A 2.6 kg gear motor hangs under a robot's turret and turns with it. Design its support, 30 a year. The datum is the turret's axis and the flat underside of its worm wheel, a ring with a 100 mm bore. M5 screws go up through the wheel on a 110 mm circle, at 0, 60, 120 and 180 degrees, counted from the left over the rear. The motor's axis lies 52.5 mm below, pointing forward, with its face 19 mm ahead of the turret's axis; it has a 36 mm pilot and four M5 on a 52 mm circle. Its chain runs straight up, 36 mm ahead of the axis, pulls up to 1.5 kN, and needs 4 mm of tightening and 2 of slack. Two 9 mm harnesses with 10 x 8 mm plugs rise 36 mm either side of the axis and 19 behind it. An inductive switch below, 68 mm out at 230 degrees, must see just one edge pass between 92 degrees left and 92 right.

The switch wants steel and the motor wants a vertical face under a horizontal one, so one bent plate does both jobs. It is 6 mm S355MC, laser cut, bent once and zinc plated.

The top is a half disc of 73 mm radius. It reaches past the switch's 68 mm circle, and its straight front edge is the signal. It takes the four M5 screws. An 88 x 26 mm window behind the axis lets both harnesses through, plugs first.

A neck 72 mm wide leads forward to the bend. The chain pulls 25 mm ahead of the half disc's edge: 1500 x 25 / (72 x 36 / 6) = 87 MPa, about a quarter of yield. The weak spot is the 17 mm strip between that edge and the window. Each side of it is also twisted by 1500 x 33 / 2 = 25 N m. In 5 mm S235 that is a shear of 25 000 / (0.27 x 17 x 25) = 218 MPa, 1.6 times the 136 at which it yields. Hence the 6 mm S355MC: the shear is 25 000 / (0.26 x 17 x 36) = 157 MPa, against a yield of 205. The plate is still to be tested at peak pull. Its sixth millimetre lies forward and downward, clear of the motor's face and the wheel, so the designer of the switch's mount is asked to set the switch 1 mm lower, to keep its gap.

The motor's pilot and screws sit in upright slots that allow 4 mm down to tighten the chain and 2 up to free it. The upper and lower screw slots run into the pilot's slot as one cut.

The part in FreeCAD (millimetres):

```python
"""Motor hanger."""

import math
import FreeCAD as App
import Part
from FreeCAD import Vector

DECK_Z = 302
CHAIN_05B = (8, 5, 3, 7.1, 8, (0,))
CHAIN_SET = (-4, 2)  # the ends of the slots by which a motor is moved to tighten or slacken its chain
SHOULDER_MOTOR = (62, 60, 118, 34, 36, 3, 14, 28, 5, 52, 5)
TURRET_GEAR = (2, 25, 75, 16)
POST = 43
TURRET_PACKING = 1
NECK_PCD = 110
SHOULDER_WORM_Z = 347
SHOULDER_TEETH = 14
SHOULDER_LINKS = 46
SHOULDER_DROP = (SHOULDER_LINKS - SHOULDER_TEETH) / 2 * CHAIN_05B[0]
HANGER_T, HANGER_X, HANGER_R = 6, -19, 73  # of S355MC: the strip before the harness window would yield in 5 mm S235
CLEAR = {3: 3.4, 4: 4.5, 5: 5.5, 6: 6.6, 8: 9, 10: 11}


def polar(r, degrees):
    return r * math.cos(math.radians(degrees)), r * math.sin(math.radians(degrees))


def circle_of(pcd, count, first=45):
    return [polar(pcd / 2, first + k * 360 / count) for k in range(count)]


def oblong(d, centre, ends):
    """An upright slot about centre, whose round ends lie so far along z."""
    r = d / 2
    low, high = (centre + Vector(0, 0, end) for end in ends)
    side, up = Vector(r, 0, 0), Vector(0, 0, r)
    return Part.Face(Part.Wire([
        Part.Arc(high + side, high + up, high - side).toShape(),
        Part.LineSegment(high - side, low - side).toShape(),
        Part.Arc(low - side, low - up, low + side).toShape(),
        Part.LineSegment(low + side, high + side).toShape(),
    ]))


TURRET_WORM_Z = DECK_Z - TURRET_PACKING - POST / 2
NECK_SCREWS = circle_of(NECK_PCD, 6, 0)
HANGER_SCREWS = [(x, y) for x, y in NECK_SCREWS if y > HANGER_X]
HANGER_Z = TURRET_WORM_Z - TURRET_GEAR[3] / 2

drop, back = SHOULDER_WORM_Z - SHOULDER_DROP - HANGER_Z, HANGER_X - HANGER_T
through = Vector(0, HANGER_T, 0)

# the bent strip
inner = 5
outer = inner + HANGER_T
bend_y, bend_z = back + outer, -outer
diagonal = math.sqrt(0.5)


def on_strip(y, z):
    return Vector(-36, y, z)


strip = Part.Face(Part.Wire([
    Part.LineSegment(on_strip(0, 0), on_strip(bend_y, 0)).toShape(),
    Part.Arc(on_strip(bend_y, 0), on_strip(bend_y - outer * diagonal, bend_z + outer * diagonal), on_strip(back, bend_z)).toShape(),
    Part.LineSegment(on_strip(back, bend_z), on_strip(back, drop)).toShape(),
    Part.LineSegment(on_strip(back, drop), on_strip(HANGER_X, drop)).toShape(),
    Part.LineSegment(on_strip(HANGER_X, drop), on_strip(HANGER_X, bend_z)).toShape(),
    Part.Arc(on_strip(HANGER_X, bend_z), on_strip(bend_y - inner * diagonal, bend_z + inner * diagonal), on_strip(bend_y, -HANGER_T)).toShape(),
    Part.LineSegment(on_strip(bend_y, -HANGER_T), on_strip(0, -HANGER_T)).toShape(),
    Part.LineSegment(on_strip(0, -HANGER_T), on_strip(0, 0)).toShape(),
])).extrude(Vector(72, 0, 0))
tongue = oblong(72, Vector(0, back, drop), (CHAIN_SET[0], 0)).extrude(through)

# the home switch sees this half disc
chord_y = HANGER_X + 8
chord_x = math.sqrt(HANGER_R ** 2 - chord_y ** 2)
right, left = Vector(chord_x, chord_y, -HANGER_T), Vector(-chord_x, chord_y, -HANGER_T)
half_disc = Part.Face(Part.Wire([
    Part.Arc(right, Vector(0, HANGER_R, -HANGER_T), left).toShape(),
    Part.LineSegment(left, right).toShape(),
])).extrude(Vector(0, 0, HANGER_T))

hanger = strip.multiFuse([tongue, half_disc]).removeSplitter()

# for the harness
window = Part.makeBox(88, 26, HANGER_T, Vector(-44, 6, -HANGER_T))
window = window.makeFillet(12, [e for e in window.Edges if e.BoundBox.ZLength > HANGER_T / 2])

cuts = [window]
cuts += [Part.makeCylinder(CLEAR[5] / 2, HANGER_T, Vector(x, y, -HANGER_T)) for x, y in HANGER_SCREWS]
reach = SHOULDER_MOTOR[9] / 2
for d, x, ends in (
    (SHOULDER_MOTOR[4] + 0.3, 0, CHAIN_SET),
    (CLEAR[5], 0, (CHAIN_SET[0] - reach, CHAIN_SET[1] + reach)),
    (CLEAR[5], reach, CHAIN_SET),
    (CLEAR[5], -reach, CHAIN_SET),
):
    cuts.append(oblong(d, Vector(x, back, drop), ends).extrude(through))
for tool in cuts:
    hanger = hanger.cut(tool)

result = hanger.removeSplitter()
Part.show(result)
```
